The owner switches this toy drone on by pressing a button in the top of its canopy.

Heights are from the shell seam. The opening is an equilateral triangle with 5.0 mm inradius and 1.9 mm corner radius. A collar of that shape runs from z = 22 up to the canopy's surface at about z = 25.5. Below sits a latching switch on the same centre. Its plunger is 3 x 2 mm in section, ends at z = 16.0 and has 5.5 mm free above the switch body. It travels 2.5 mm and latches 1.5 mm down.

The button is fitted to the switch before the canopy is lowered over both. It must not come out if the craft lands upside down, and must not jam when pressed at a corner. One per craft, 60,000 a year, in a colour match with the canopy.

ABS moulds well and matches the canopy. The button is a triangle 0.2 mm smaller than its opening on every side, with 0.6° of draft.

Its top is at z = 26.8, tilted 3.5°. That is about 1.4 mm proud at rest and roughly flush when latched, so a fingertip can feel whether the drone is on.

A flange 1.2 mm thick and 1.1 mm wider all round lies under the collar. It stops the button at rest and traps it if the craft is inverted.

A stem reaches down to the switch. Its socket is 2.5 mm deep and 0.04 mm tight on the plunger, with a lead-in, so it stays on while the canopy is fitted. The button is hollow to limit sink marks. Two ribs join stem and wall, so a press at a corner reaches the stem. They run from the stem's two corners nearest the wall. The top is 1.3 mm thick there, and solid round ties 2.6 mm across, twice as much, would leave sinks in it. The ribs are 0.8 mm thick where they meet it, about 0.6 of the top. A stem with 1 mm walls at the mouth and a 1.6 mm round bore would sink the top too: its walls would meet the top 1.3 to 1.8 mm thick, and 2.5 mm at the corners. So the walls are 0.6 mm thick at the mouth, and the bore above the socket starts with the socket's section. With 0.6° of draft inside and out, the walls meet the top 0.8 mm thick. One rib, 0.8 mm thick at the top, stays across the bore for the plunger's end to bear on. In the mould, two pins form the bore beside this rib. They are slender, 9.4 mm long and 1.0 x 1.8 mm at their tips, so they are inserts that can be replaced. Look for any mark that is left on the first mouldings. The gate goes on the hidden flange.

The model, in FreeCAD:

```python
"""Power button. About its centre, with a flange that the canopy traps."""

import math
import FreeCAD as App
import Part
from FreeCAD import Vector

DRAFT = 1.0
BUTTON_R = 4.8
BUTTON_CORNER = 1.7
BUTTON_TOP = 26.8
BUTTON_TILT = 3.5
BUTTON_COLLAR = 22
BUTTON_FLANGE = 1.2
BUTTON_SOCKET = 2.5
BUTTON_NIP = 0.04
BUTTON_WALL = 0.6  # of the stem, at its mouth
EAR_H = 1.5
BOARD = (40, 52, 1.0)
BOARD_Z = EAR_H
BOARD_TOP = BOARD_Z + BOARD[2]
SWITCH = 8
PLUNGER = (3, 2, 5.5)


def slope(degrees):
    return math.tan(math.radians(degrees))


def wedge(x0, x1, y0, y1, z0, z1, draft=DRAFT):
    """A rib or pocket of this plan at z0, that widens by its draft toward z1."""
    grown = abs(z1 - z0) * slope(draft)
    wires = []
    for z, g in ((z0, 0), (z1, grown)):
        points = [Vector(x0 - g, y0 - g, z), Vector(x1 + g, y0 - g, z), Vector(x1 + g, y1 + g, z), Vector(x0 - g, y1 + g, z)]
        wires.append(Part.makePolygon(points + points[:1]))
    return Part.makeLoft(wires, True, True)


def button_plan(z, grow=0.0):
    """The button's rounded triangle, about its own centre."""
    reach = 2 * (BUTTON_R - BUTTON_CORNER)  # from the centre to each corner's arc centre
    arcs = []
    for angle in (30, 150, 270):
        a = math.radians(angle)
        centre = Vector(reach * math.cos(a), reach * math.sin(a), z)
        arcs.append(Part.makeCircle(BUTTON_CORNER + grow, centre, Vector(0, 0, 1), angle - 60, angle + 60))
    edges = []
    for arc, following in zip(arcs, arcs[1:] + arcs[:1]):
        start = arc.valueAt(arc.LastParameter)
        end = following.valueAt(following.FirstParameter)
        edges += [arc, Part.makeLine(start, end)]
    return Part.Wire(edges)


foot, tip = BUTTON_COLLAR - BUTTON_FLANGE, BOARD_TOP + SWITCH + PLUNGER[2]
button = Part.makeLoft([button_plan(BUTTON_COLLAR), button_plan(BUTTON_COLLAR + 6, -6 * slope(0.6))], True, True)
above = Part.makeBox(40, 40, 10, Vector(-20, -20, 0))
above.rotate(Vector(0, 0, 0), Vector(1, 0, 0), BUTTON_TILT)
above.translate(Vector(0, 0, BUTTON_TOP))
button = button.cut(above)
top = max(button.Faces, key=lambda f: f.CenterOfMass.z)
button = button.makeChamfer(0.3, top.Edges)
flange = Part.Face(button_plan(foot, 1.1)).extrude(Vector(0, 0, BUTTON_FLANGE))
button = button.fuse(flange)

# hollow, with two ribs from the stem's corners to the wall, 0.8 thick where they meet the top
depth = BUTTON_TOP - 1.4 - foot
hollow = Part.makeLoft([button_plan(foot, -1.1), button_plan(foot + depth, -1.1 - depth * slope(1))], True, True)
button = button.cut(hollow)
ribs = [wedge(2, 4.1, -0.32, 0.32, foot, BUTTON_TOP - 1).rotated(Vector(0, 0, 0), Vector(0, 0, 1), angle) for angle in (-38, -142)]

# stem, whose socket is pressed on the switch's plunger
x, y, mouth = (PLUNGER[0] - BUTTON_NIP) / 2, (PLUNGER[1] - BUTTON_NIP) / 2, tip - BUTTON_SOCKET
stem = wedge(-x - BUTTON_WALL, x + BUTTON_WALL, -y - BUTTON_WALL, y + BUTTON_WALL, mouth, BUTTON_TOP - 1, 0.6)
button = button.multiFuse(ribs + [stem]).removeSplitter()

# the bore above the socket narrows upward; the rib left across it bears on the plunger's end
bores = [wedge(*ends, -y, y, tip, BUTTON_TOP - 1.4, -0.6) for ends in ((-x, -0.3), (0.3, x))]
for pocket in [wedge(-x, x, -y, y, tip, mouth, 0), wedge(-x, x, -y, y, mouth + 0.3, mouth, 35), *bores]:
    button = button.cut(pocket)

result = button.removeSplitter()
Part.show(result)
```
